This plate closes the left side of a small rover's body and holds its wheel suspension in line. Positions are x aft and z up from the ground, in mm.
- It covers a body with this outline: 79, 85; 79, 204; -63, 204; -63, 159; -74, 159; -74, 126.5; -32.5, 85.
- M3 screws into the body: -57.5, 196.5; -68.5, 131; 72.5, 196.5; 72.5, 93.5; -4.5, 134.5.
- Two metal bars end in 15 mm spigots, 3.3 long, at ±23, 105.5. An axle tightens against each spigot.
- Two shock brackets, each with 5.6 mm spigots 2.5 long, at ±52.5 and ±62, 149.5. Each shock pushes or pulls with 50 N, 13 mm beyond the outer spigot.
- A radio cover outside: M3 screws at -34 and 61, 169; 3 mm pegs at -34 and 61, 178; a plug 15 x 7 passes under it near x 44.
- Printed neighbours hold their spacings to about ±0.3 mm.
- Two a year.

Everything here is an outline and holes, so I cut it by laser from 3 mm black cast acrylic. One run places both pivots, 46 mm apart, and all screws.

At its nominal 3 mm, the sheet is 0.3 mm thinner than the bars' spigots are long. The axles then seat on metal and the acrylic isn't squeezed. But cast sheet sold as 3 mm can be 0.7 mm thicker or thinner, so measure it before cutting and use only sheet of 2.6 to 3.2 mm: thicker sheet may be squeezed by the axles, and thinner sheet lets the brackets' spigots through. The spigot holes are 15.2 mm.

The shock's 50 N acts outside both bracket spigots, so the nearer one takes 50 x 22.5 / 9.5 = 118 N. Over 5.6 x 2 mm of full contact that is 10.5 MPa, which acrylic bears.

Printed spacings scatter, so each bracket and the radio cover get one round hole and one slot along the line between them. The radio cover's front peg and screw get slots, as do the bracket spigots nearer the middle. These slots lie level, so both spigots still carry vertical load. An 18 mm hole passes the radio's plug.

CAD program (CadQuery, mm):

```python
"""Left side plate, seen from outside: x is aft, y is up from the ground (the brief's z), and the thickness runs outward along z."""

import math
import cadquery as cq

CLEAR = {2: 2.4, 2.5: 2.9, 3: 3.4, 4: 4.5, 5: 5.5}  # clearance holes
SLIP = 0.2  # holes are this much wider than their spigots and pegs
PEG = 3
PEG_SLOT, SHORT_SLOT = 1, 0.6  # longer than wide: for pegs, and for the others
SHEET = 3
BELLY_Z, DECK_Z = 85, 207
RIM_Z = DECK_Z - SHEET
NOSE_X, FRONT_X, REAR_X = -74, -63, 79
CHIN_Z, LEDGE_Z = 126.5, 159
KEEL_X = NOSE_X + CHIN_Z - BELLY_Z  # the nose is cut away at 45 degrees
TOP_SCREW_Z = 196.5
HULL_SCREWS = [(-57.5, TOP_SCREW_Z), (-68.5, 131)]
FRAME_SCREWS = [(72.5, TOP_SCREW_Z), (72.5, 93.5)]
TRAY_SCREW = (-4.5, 134.5)
POD_Z = (159, 186)
POD_SCREW_X, POD_SCREW_Z = (-34, 61), 169
POD_PEG_Z = 178
RADIO_LEAD_X = 44
RADIO_HOLE = 18
PIVOT_X, ARM_LENGTH, ARM_ANGLE = 23, 102, 33
BAR_SPIGOT = 15
WHEEL_D = 100
AXLE_Z = WHEEL_D / 2
PIVOT_Z = AXLE_Z + ARM_LENGTH * math.sin(math.radians(ARM_ANGLE))
SHOCK_TOP = (75, 149.5)
BRACKET_HOLES = (52.5, 62)
BRACKET_SPIGOT = 5.6  # round each screw, in the side plate
SIDES = (-1, 1)
SIDE_OUTLINE = [(REAR_X, BELLY_Z), (REAR_X, RIM_Z), (FRONT_X, RIM_Z), (FRONT_X, LEDGE_Z), (NOSE_X, LEDGE_Z), (NOSE_X, CHIN_Z), (KEEL_X, BELLY_Z)]


def side_plate(more_holes=(), more_slots=()):
    holes = [(at, CLEAR[3]) for at in HULL_SCREWS + FRAME_SCREWS + [TRAY_SCREW]] + list(more_holes)
    holes += [((end * BRACKET_HOLES[1], SHOCK_TOP[1]), BRACKET_SPIGOT + SLIP) for end in SIDES]
    holes += [((end * PIVOT_X, PIVOT_Z), BAR_SPIGOT + SLIP) for end in SIDES]
    slots = [((end * BRACKET_HOLES[0], SHOCK_TOP[1]), BRACKET_SPIGOT + SLIP, SHORT_SLOT) for end in SIDES] + list(more_slots)
    plate = cq.Workplane("XY").polyline(SIDE_OUTLINE).close()
    for at, d in holes:
        plate = plate.moveTo(*at).circle(d / 2)
    for at, d, longer in slots:
        plate = plate.moveTo(*at).slot2D(d + longer, d)
    return plate.extrude(SHEET)


front, rear = POD_SCREW_X
holes = [((rear, POD_SCREW_Z), CLEAR[3]), ((rear, POD_PEG_Z), PEG + SLIP), ((RADIO_LEAD_X, sum(POD_Z) / 2), RADIO_HOLE)]
slots = [((front, POD_SCREW_Z), CLEAR[3], SHORT_SLOT), ((front, POD_PEG_Z), PEG + SLIP, PEG_SLOT)]

result = side_plate(holes, slots)  # with the holes under the radio cover (POD)
```
